Belt pulleys are bolted to the inboard side of a rover's bought wheels. The bolt holes in the welded rim are too loose to centre them, so a separate part must do it.

Distances run inboard from the face of the rim's web:
- The wheel's hub is a 40 mm tube that ends at 25 mm.
- The pulley stack begins at 39.5 mm with a 2 mm flange. A 16 mm ring follows, then another flange. Front wheels have a second ring from 59.5 mm. All bores are 44.2 mm.
- A fixed axle, 20 mm thick, runs through the middle.
- Four 14 mm spacers stand round it on a 78 mm circle and carry the bolts' clamping force. This part must carry none of it.

It must stay in place without fixings of its own. Mud and rain reach it. 20 a year, the same for front and rear.

A stepped sleeve fits between hub and pulleys. Its 40.1 mm bore slides over the wheel's hub, and its 44 mm nose enters the pulleys' 44.2 mm bores. With the sleeve square on the hub, the two clearances let a pulley sit 0.15 mm off centre. The sleeve can also lean by 0.1 mm over the hub's 25 mm, so the most is about 0.22 mm at the first ring and 0.29 mm at the second.

The nose reaches 65.5 mm from the web. It passes right through the first ring and 6 mm into the second, so one length serves front and rear wheels.

Behind the nose the sleeve is 48 mm thick, up to 39.3 mm. The first flange can't pass that shoulder, so it traps the sleeve against the web. The 0.2 mm left over keeps the bolts from clamping it.

It is turned and bored from 6061-T6 tube in one holding, which keeps bore and nose concentric, then parted off and anodised. Chamfers of 0.5 mm lead it onto the hub and into the rings.

The part in OpenSCAD (millimetres):

```openscad
// Wheel pilot. It slides over the wheel's hub up to the web, at z = 0; the first flange keeps it there.

$fn = 96;

LEAD_IN = 0.5; // chamfer on shafts and bores
FLOAT = 0.2; // end play, so that the bolts never clamp the sleeve
TRACK = 920;
RIM_WEB = 4;
RING_W = 16;
FLANGE_T = 2;
FLANGE_X = 380.5;
LANE = RING_W + FLANGE_T;
WHEEL_SPACER_X = FLANGE_X + 2 * LANE + FLANGE_T;
WHEEL_SPACER_L = (TRACK - RIM_WEB) / 2 - WHEEL_SPACER_X;
WHEEL_PILOT = 44;
WHEEL_PILOT_D = 48;
WHEEL_PILOT_BORE = 40.1;
WHEEL_PILOT_OUT = 26;
WHEEL_PILOT_L = WHEEL_SPACER_L + WHEEL_PILOT_OUT;

module pilot() {
    rotate_extrude()
        polygon([
            [WHEEL_PILOT_BORE / 2 + LEAD_IN, 0],
            [WHEEL_PILOT_D / 2, 0],
            [WHEEL_PILOT_D / 2, WHEEL_SPACER_L - FLOAT],
            [WHEEL_PILOT / 2, WHEEL_SPACER_L - FLOAT],
            [WHEEL_PILOT / 2, WHEEL_PILOT_L - LEAD_IN],
            [WHEEL_PILOT / 2 - LEAD_IN, WHEEL_PILOT_L],
            [WHEEL_PILOT_BORE / 2, WHEEL_PILOT_L],
            [WHEEL_PILOT_BORE / 2, LEAD_IN],
        ]);
}

pilot();
```
